Design the link from elbow to wrist of a 5 kg robot arm. Its centre line runs along x, from the elbow axis (z) at x = 0.
- Elbow joint's output: face at z = 74, ring-shaped socket Ø101 to Ø87, 14.3 deep, twelve radial M4 screws 8 mm in, every 30° from 15°. Four Ø3 dowels on Ø94, at ±30° and ±120°, stand 3.5 into the link. Angles here count from +x.
- Wrist joint: face at x = 332, spigot Ø72.94 and 10 long, bored Ø63, with an O-ring 2.2 mm from the face and ten radial M2.5 threads 6 mm from it, every 36° from 18°. Four Ø2.53 dowel holes, 3 deep, in its end on Ø67.5 at ±36° and ±108°. Angles here count from +z.
- A rubber band 6 mm wide, 3 mm from the wrist face, covers those screws: seat Ø79.4, outside Ø85.
- Wires pass inside from end to end.
- Peak torque 204 N m at the elbow, 70 at the wrist. Light, IP54, 300 a year.

The elbow's face looks sideways and the wrist's looks along the link, so the part has to turn a corner. A tube bolted to an elbow piece would add a seam to seal and locate. I cast it in one, in A356, in sand round one bent core, and mill both ends.

From the 114 mm wide elbow face the section shrinks round the bend into a tube of Ø62 with a 4.5 mm wall, then flares to Ø85 at the wrist. Even with the elbow's whole peak torque, the tube sees 204,000 / 10,900 = 19 MPa.

At the elbow a spigot of Ø100.94, 14 long, carries the M4 threads, an O-ring groove and four dowel holes. At the wrist a Ø73 socket takes the joint's spigot, with countersinks under the band and seats for four pressed dowels. The bores of Ø88 and Ø63 let plugs and wires through.

The model, in FreeCAD:

```python
"""Forearm."""

import math
import FreeCAD as App
import Part
from FreeCAD import Vector

REACH = 904
UPPER_ARM = 408
FOREARM = 385
WRIST = REACH - UPPER_ARM - FOREARM
ELBOW_CRANK = 74  # from the elbow's output face to the forearm's centre line
LEAD, EDGE = 0.5, 0.3  # chamfers
CLEAR = {2: 2.4, 2.5: 2.9, 3: 3.4, 4: 4.5}
SUNK_HEAD = 2.24  # ISO 10642, times the thread
SEAM_PLAY, PIN_PLAY, PIN_GRIP = 0.06, 0.03, 0.02  # on the diameter: round a seam's spigot, round the free ends of the dowels that locate it, and where these are pressed in
END_GAP = 0.3  # behind a spigot's end, so that the seam's outer faces bear
GLAND_DEPTH = 1.15
GLAND_W = 2
GLAND_AT = 1.2
WALL = 4.5  # cast links
JOINT_SIZES = dict(
    seam_d=(114, 85), ring_w=(3.5, 3), band_w=(9, 6),
    port=(64, WRIST - 58),
    # seams
    spigot_d=(101, 73), spigot_bore=(88, 63), spigot_l=(14, 10), seam_m=(4, 2.5), seam_count=(12, 10),
    pin_d=(3, 2.5), pin_l=(8, 6), pin_angles=((30, 120, -120, -30), (36, 108, -108, -36)),
    # strain wave gear with crossed roller bearing
    gear_d=(110, 80), web=(6, 4.5),
)


def spaced(count, start=0):
    return [start + 360 * k / count for k in range(count)]


def polar(r, angle):
    return r * math.cos(math.radians(angle)), r * math.sin(math.radians(angle))


def on_circle(d, angles):
    return [polar(d / 2, a) for a in angles]


class JointSize:
    """One column of JOINT_SIZES, and the heights that follow from it."""

    def __init__(j, column):
        size = {name: pair[column] for name, pair in JOINT_SIZES.items()}
        j.seam_d, j.ring_w, j.band_w = size["seam_d"], size["ring_w"], size["band_w"]
        j.port = size["port"]
        j.spigot_d, j.spigot_bore, j.spigot_l = size["spigot_d"], size["spigot_bore"], size["spigot_l"]
        j.seam_m, j.seam_count = size["seam_m"], size["seam_count"]
        j.pin_d, j.pin_l, j.pin_angles = size["pin_d"], size["pin_l"], size["pin_angles"]
        j.gear_d, j.web = size["gear_d"], size["web"]
        j.socket_l = j.ring_w + j.band_w
        j.socket_depth = j.spigot_l + END_GAP
        j.pin_seat = j.socket_l + j.web - j.socket_depth
        j.seam_at = j.ring_w + j.band_w / 2
        j.seam_angles = spaced(j.seam_count, 180 / j.seam_count)
        j.pins = on_circle((j.spigot_d + j.spigot_bore) / 2 - LEAD, j.pin_angles)
        j.groove_d = j.gear_d - 0.6
        j.gland_d = j.spigot_d - 2 * GLAND_DEPTH


LARGE, SMALL = JointSize(0), JointSize(1)
FOREARM_D, FOREARM_TUBE = 62, 270
ELBOW_ROWS = ((-57, ELBOW_CRANK, 57, ELBOW_CRANK, 114), (-56, 58, 58, 66, 113), (-50, 33, 61, 55, 109), (-35, 6, 65, 46, 101), (-9, -16, 71, 40, 90),
              (27, -28, 80, 36, 78), (66, -31, 94, 33, 68), (108, -31, 119, 31.5, 63.5),
              *((x, -FOREARM_D / 2, x, FOREARM_D / 2, FOREARM_D) for x in range(FOREARM_TUBE - 114, FOREARM_TUBE + 1, 38)))
ELBOW_FACE = App.Placement(Vector(0, 0, ELBOW_CRANK), App.Rotation())
WRIST_FACE = App.Placement(Vector(FOREARM - SMALL.port, 0, 0), App.Rotation(Vector(0, 1, 0), -90))


def broken(corners):
    """Corners (diameter, z) or (diameter, z, chamfer) as points (radius, 0, z)."""
    points = [Vector(c[0] / 2, 0, c[1]) for c in corners]
    out = []
    for k, (p, corner) in enumerate(zip(points, corners)):
        beside = (points[k - 1], points[(k + 1) % len(points)])
        out += [p + (q - p).normalize() * corner[2] for q in beside] if len(corner) > 2 else [p]
    return out


def turned(corners, on):
    """Revolves a profile about the normal of a plane."""
    points = broken(corners)
    profile = Part.Face(Part.makePolygon(points + points[:1]))
    return profile.revolve(Vector(0, 0, 0), Vector(0, 0, 1), 360).transformed(on.toMatrix())


def disc(d, z0, z1, on):
    return Part.makeCylinder(d / 2, z1 - z0, Vector(0, 0, z0)).transformed(on.toMatrix())


def facing(z, way, points):
    """Places at height z whose normals point up (1) or down (-1), out of the metal."""
    turn = App.Rotation(Vector(1, 0, 0), 0 if way > 0 else 180)
    return [App.Placement(Vector(x, y, z), turn) for x, y in points]


def radial(d, z, angles, on):
    """Places round a cylinder whose normals point outward."""
    outward = App.Placement(Vector(d / 2, 0, z), App.Rotation(Vector(0, 1, 0), 90))
    return [on * App.Placement(Vector(0, 0, 0), App.Rotation(Vector(0, 0, 1), a)) * outward for a in angles]


def drilled(places, d, depth):
    drill = Part.makeCylinder(d / 2, depth, Vector(0, 0, -depth))
    return [drill.transformed(place.toMatrix()) for place in places]


def countersunk(places, m, depth):
    above = [place * App.Placement(Vector(0, 0, 1), App.Rotation()) for place in places]
    head_h = (SUNK_HEAD - 1) * m / 2 + 1
    head = Part.makeCone(m / 2, SUNK_HEAD * m / 2 + 1, head_h, Vector(0, 0, -head_h))
    return drilled(above, CLEAR[m], depth + 1) + [head.transformed(place.toMatrix()) for place in above]


def spigot(j, face):
    """The male half of a seam"""
    d = j.spigot_d - SEAM_PLAY
    return turned([(0, -1), (d, -1), (d, j.spigot_l, LEAD), (0, j.spigot_l)], face)


def spigot_holes(j, face):
    """The O-ring's groove, radial threads 1.5 diameters from the end, and reamed holes for the socket's dowels"""
    z0, z1 = GLAND_AT, GLAND_AT + GLAND_W
    groove = turned([(j.gland_d, z0), (j.spigot_d + 1, z0), (j.spigot_d + 1, z1), (j.gland_d, z1)], face)
    threads = drilled(radial(j.spigot_d, j.seam_at, j.seam_angles, face), j.seam_m, (j.spigot_d - j.spigot_bore) / 2 + 0.5)
    pins = drilled([face * p for p in facing(j.spigot_l, 1, j.pins)], j.pin_d + PIN_PLAY, j.pin_l / 2)
    return [groove] + threads + pins


def socket_holes(j, face):
    """A seam's female half: countersinks in line with the spigot's threads, and the seats of four dowels, spaced so that it fits one way only"""
    screws = countersunk(radial(j.groove_d, j.seam_at, j.seam_angles, face), j.seam_m, (j.groove_d - j.spigot_d) / 2 + 0.5)
    pins = drilled([face * p for p in facing(j.socket_depth, -1, j.pins)], j.pin_d - PIN_GRIP, j.pin_seat)
    return screws + pins


def socket_outside(j):
    """A link's end, from its face inward: a narrow land and the band's groove."""
    return [(j.seam_d, 0, EDGE), (j.seam_d, j.ring_w), (j.groove_d, j.ring_w), (j.groove_d, j.socket_l)]


def socket(j, face):
    """The female half of a seam"""
    return turned([(j.spigot_d, 0, LEAD), *socket_outside(j), (j.spigot_d, j.socket_l)], face)


def forearm_body(wall=0):
    """From the elbow's face to the wrist's band; with a wall, its hollow."""
    end = WRIST_FACE.Base.x - SMALL.socket_l
    r, mouth = FOREARM_D / 2 - wall, (SMALL.spigot_bore if wall else SMALL.seam_d) / 2
    sections = []
    for x0, z0, x1, z1, width in ELBOW_ROWS:
        outer, inner = Vector(x0, 0, z0), Vector(x1, 0, z1)
        across, side = inner - outer, Vector(0, -1, 0)
        size = App.Matrix()
        size.scale(across.Length / 2 - wall, width / 2 - wall, 1)
        section = Part.Wire(Part.makeCircle(1)).transformGeometry(size)
        section.Placement = App.Placement((outer + inner) * 0.5, App.Rotation(across, side, across.cross(side), "XYZ"))
        sections.append(section)
    body = Part.makeLoft(sections, True, False, False, 8)

    start, stop = Vector(FOREARM_TUBE, 0, r), Vector(end, 0, mouth)
    flare = Part.BSplineCurve()
    flare.interpolate(Points=[start, stop], InitialTangent=Vector(1, 0, 0), FinalTangent=Vector(1, 0, 0 if wall else 0.2))
    sides = Part.makePolygon([stop, Vector(end, 0, 0), Vector(FOREARM_TUBE, 0, 0), start])
    profile = Part.Face(Part.Wire(sides.Edges + [flare.toShape()]))
    body = body.fuse(profile.revolve(Vector(0, 0, 0), Vector(1, 0, 0), 360)).removeSplitter()
    if wall:
        body = body.cut(turned([(LARGE.spigot_bore, 1), (2 * LARGE.seam_d, 1), (2 * LARGE.seam_d, -12), (LARGE.seam_d, -12), (LARGE.spigot_bore, -3)], ELBOW_FACE))
    return body


part = forearm_body().fuse(spigot(LARGE, ELBOW_FACE)).removeSplitter()
part = part.cut(forearm_body(WALL))
part = part.cut(disc(LARGE.spigot_bore, -1, LARGE.spigot_l, ELBOW_FACE))
part = part.fuse(socket(SMALL, WRIST_FACE))
part = part.cut(disc(SMALL.spigot_d, SMALL.socket_l, SMALL.socket_depth, WRIST_FACE)).removeSplitter()
part = part.cut(spigot_holes(LARGE, ELBOW_FACE) + socket_holes(SMALL, WRIST_FACE))

result = part
Part.show(result)
```
